The torso of a display dragon is made of two foam halves that meet along its back. We need a row of spikes that hides this seam and gives the back its outline.

The ridge lies in one upright plane. From its front end it runs through these points (aft, up, in mm): (0, 0), (331, 0), (581, −23), (866, −94), (1,181, −242), (1,363, −351). Fifteen millimetres to either side of the ridge, the foam lies about 5 mm lower. From about 30 to 260 mm aft, the rubber boots of the two wings form the surface and meet at the ridge; they are 2 mm thick and let in flush. At the ridge they lie on foam only at their two ends: from about 53 to 229 mm aft both halves are notched for the wings, and nothing backs the rubber. At both ends soft skins with spikes of their own carry the row on, so yours must start and finish low.

The torso does not move. The row sees sun, rain and the occasional hand of a fitter, and should give way rather than hurt him. The spikes may stand up to 60 mm above the ridge. Twelve figures a year, one row on each.

I make the whole row as one strip. Setting more than twenty separate spikes in line would take far longer than gluing one piece, and every joint between them would let water into the seam.

Moulded foam bends under a hand and can be glued to the foam and the rubber boots below it, with an elastic adhesive that holds on both. The strip is moulded in the ridge's curve, so it lies down without being forced.

Its base is 30 mm wide, 15 mm to each side of the seam. The underside is hollowed by just under 4 mm, but it is flat for 8 mm to each side of the seam, so it touches the sloping back only at the ridge. Up to 3 mm stays open under it, and 1 to 2 mm at its edges. The adhesive must therefore fill gaps: the strip is bedded in it over its full width and sealed along both edges, or water gets to the seam. Over the wings' notches the strip is a bridge 176 mm long, which holds the boots' upper edges. The rubber would sink under a push there, so the strip is pressed down only on the foam before and behind the notches, and the adhesive fills the gap between.

The spikes follow each other at 58 mm in front and at up to 75 mm where the back bends down, and rise to 50 mm above the ridge. Each climbs over the first 62% of its pitch and falls over the last 30%, so it leans to the rear. The top is 4 mm wide, not sharp, which fills well in the mould. Nearly all faces open upward, but the side edges stand upright for 5.5 mm, and the rear end leans back by 21°, which undercuts the mould by about 3 mm. So the strip does not lift straight out: it is peeled out from its front end, and the foam bends enough for that. Both ends run out low to meet the skins.

The part in build123d (millimetres):

```python
"""Back spikes.

The origin lies inside the torso, 644 mm aft of the ridge's front end and 388 mm below it.
x points to the head, y to the dragon's left, and z up, leaning 0.6 degrees aft.
"""

import math
from bisect import bisect
from collections import defaultdict
from itertools import accumulate, pairwise
from build123d import *

SPINE = [
    (-1602, -405, 1165, 89, 53, 14, 124, 140),
    (-1512, -272, 1355, 56, 46, 6, 130, 142),
    (-1375, -148, 1525, 30, 28, 0, 132, 150),
    (-1150, -38, 1642, 14, 8, 0, 142, 172),
    (-905, 0, 1628, 0, 0, 0, 160, 208),
    (-700, 0, 1568, 0, 0, 0, 200, 272),
    (-450, 0, 1510, 0, 0, 0, 235, 330),
    (-200, 0, 1465, 0, 0, 0, 250, 352),
    (50, 0, 1410, 0, -6, 0, 245, 338),
    (320, 0, 1320, 0, -16, 0, 220, 290),
    (580, 0, 1228, 0, -22, 0, 185, 225),
    (880, 0, 1104, 0, -22, 0, 145, 170),
    (1210, 0, 973, 0, -22, 0, 110, 125),
    (1540, 0, 834, 0, -19, 0, 78, 88),
    (1900, 0, 764, 0, -5, 0, 52, 62),
    (2250, 0, 762, 0, 0, 0, 30, 40),
    (2440, 0, 738, 0, -12, 0, 9, 10),
]
FOLDS = {"head swing": (2, 48, 22, 105, 45), "neck lift": (4, 45, 12, 120, 60), "tail sway": (10, 46, 15, 110, 70), "tail follower": (12, 30, 16, 80, 60)}
SEGMENTS = {"nape": (None, "head swing"), "neck": ("head swing", "neck lift"), "torso": ("neck lift", "tail sway"),
            "tail": ("tail sway", "tail follower"), "tip": ("tail follower", None)}
SKIN = 2
GABLE = 0.22
SCALE_SIZE = 60
SCALE_RISE = 0.08  # of a scale's size
SPIKE_PITCH, SPIKE_HIGH, SPIKE_WIDE, SPIKE_TIP, SPIKE_LAND = 62, 43, 30, 2, 5


def spline(rows, dims):
    """The distance of each row along a smooth line through the rows, and a function that gives the row at any distance."""
    knots = [0, *accumulate(math.dist(a[:dims], b[:dims]) for a, b in pairwise(rows))]
    rates = [[(v - u) / (t - s) for u, v in zip(a, b)] for (a, b), (s, t) in zip(pairwise(rows), pairwise(knots))]
    slopes = [rates[0], *([2 * p * q / (p + q) if p * q > 0 else 0 for p, q in zip(a, b)] for a, b in pairwise(rates)), rates[-1]]

    def row(s):
        k = min(max(bisect(knots, s) - 1, 0), len(rows) - 2)
        h = knots[k + 1] - knots[k]
        t = (s - knots[k]) / h
        return [(1 + 2 * t) * (1 - t) ** 2 * a + t * (1 - t) ** 2 * h * p + t * t * (3 - 2 * t) * b + t * t * (t - 1) * h * q
                for a, b, p, q in zip(rows[k], rows[k + 1], slopes[k], slopes[k + 1])]
    return knots, row


def spaced(start, end, step):
    """Stations from start to end, about step apart; step may be a function of the station."""
    stations = [start]
    while stations[-1] < end:
        stations.append(stations[-1] + (step(stations[-1]) if callable(step) else step))
    return [start + (s - start) * (end - start) / (stations[-1] - start) for s in stations]


def laced(a, b):
    """Walks along two lines of (place, point); gives for each step the line that it is on, the edge, and the point opposite."""
    i = j = 0
    while i < len(a) - 1 or j < len(b) - 1:
        if j == len(b) - 1 or i < len(a) - 1 and a[i][0] + a[i + 1][0] <= b[j][0] + b[j + 1][0]:
            yield 0, i, b[j][1]
            i += 1
        else:
            yield 1, j, a[i][1]
            j += 1


def sheet(rings, pull=None, scaled=lambda k, u: True):
    """Facets over a run of sections. With pull, each diamond is a scale whose rear tip is raised along the mould's pull."""
    opposite, facets = defaultdict(list), []
    for k, pair in enumerate(pairwise(rings)):
        for line, j, point in laced(*pair):
            opposite[k + line, j].append(point)
    for (k, j), tips in opposite.items():
        (u, p), (v, q) = rings[k][j], rings[k][j + 1]
        if pull is not None and len(tips) == 2 and 0 < j < len(rings[k]) - 2 and scaled(k, (u + v) / 2):
            front, rear = tips
            lean = abs((q - p).cross(rear - front).normalized().dot(pull))
            tip = (p + q) * 0.27 + rear * 0.46 + pull * (SCALE_RISE * min((rear - front).length, 1.2 * (q - p).length) / max(lean, 0.33))
            facets += [(a, b, tip) for a, b in pairwise((front, p, rear, q, front))]
        else:
            facets += [(p, q, tip) for tip in tips]
    return facets


def closed(facets):
    solid = Solid(Shell([Face(Wire.make_polygon(corners)) for corners in facets]))
    return solid if solid.volume > 0 else Solid(solid.wrapped.Reversed())


def walled(outer, inner, even=False, **scales):
    """A solid between two runs of (station, section), shut along its four borders. even: the scales are hollow."""
    facets = sheet([ring for _, ring in outer], **scales) + sheet([ring for _, ring in inner], **(scales if even else {}))
    for end in (0, -1):
        facets += sheet([outer[end][1], inner[end][1]])
        facets += sheet([[(s, ring[end][1]) for s, ring in run] for run in (outer, inner)])
    return closed(facets)


KNOTS, spine_row = spline(SPINE, 3)


def station(s):
    """The section at s: its place (x to the head, y to the dragon's left, z to the ridge), half width and half depth."""
    x, y, z, heading, dip, roll, wide, deep = spine_row(s)
    return Pos(x, y, z) * Rot(0, 0, 180 + heading) * Rot(0, dip, 0) * Rot(roll, 0, 0), wide, deep


def scale_at(s):
    return min(0.09 * sum(spine_row(s)[6:]) + 22, SCALE_SIZE)


ROWS = spaced(0, KNOTS[-1], lambda s: scale_at(s) / 2)  # of scales, from the nape to the tail's tip


def row_near(s):
    return min(range(len(ROWS)), key=lambda k: abs(ROWS[k] - s))


SKIN_ROWS = {fold: (row_near(KNOTS[row] + back - before) - 1, row_near(KNOTS[row] + back + behind) + 1) for fold, (row, back, _, before, behind) in FOLDS.items()}


def shown_rows(segment):
    front, rear = SEGMENTS[segment]
    return SKIN_ROWS[front][1] if front else 0, SKIN_ROWS[rear][0] if rear else len(ROWS) - 1


def span(segment):
    """The stations between which a segment shows."""
    return tuple(ROWS[k] for k in shown_rows(segment))


def middle(run):
    return station(sum(run) / 2)[0]


def crest(start, end, hollow=False):
    """A row of spikes on a strip, which covers the upper seam of the halves. Over a hinge they are a hollow skin with a rim to glue."""
    local = middle((start, end)).inverse()

    def ring(s, rise, slim=1, inside=False):
        place, wide, deep = station(s)
        size, plane = min(1, 0.42 + deep / 260), Plane(local * place)
        half = min(SPIKE_WIDE * size / 2, 0.6 * wide)
        drop, high = 0.7 * GABLE * half * deep / wide + 0.5 + hollow, rise and 7 + rise * size
        corners = [(half, 5.5 * bool(rise) - drop), (0.55 * slim * half, high / 2), (SPIKE_TIP, high)]
        if inside:
            corners = [(half, -drop), (half - SKIN, -drop * (1 - SKIN / half)), *[(y - less, max(z - lower, 0)) for (y, z), less, lower in zip(corners[1:], (3, 1.5), (3, 6))]]
        return s, [(k, plane.origin + plane.y_dir * y + plane.z_dir * (deep + z)) for k, (y, z) in enumerate([(-y, z) for y, z in corners] + corners[::-1], -inside)]
    marks = spaced(start, end - SPIKE_LAND * hollow, lambda s: SPIKE_PITCH * min(1, 0.5 + spine_row(s)[7] / 300))
    steps = [(a + (b - a) * t, SPIKE_HIGH * rise, slim) for a, b in pairwise(marks) for t, rise, slim in ((0, 0.05, 1.3), (0.3, 0.6, 1.1), (0.62, 1, 0.8), (0.7, 0.98, 0.8))]
    steps += [(marks[-1], 2, 1.3)] * hollow + [(end, 2, 1.3)]
    inner = [ring(s, rise, slim, True) for s, rise, slim in steps] if hollow else [ring(s, 0) for s in marks]
    return walled([ring(*step) for step in steps], inner)


CRESTS = {"nape": span("nape"), "neck": span("neck"), "back": span("torso"), "tail": span("tail"), "tip": (span("tip")[0], KNOTS[-1] - 70)}

result = crest(*CRESTS['back'])
```
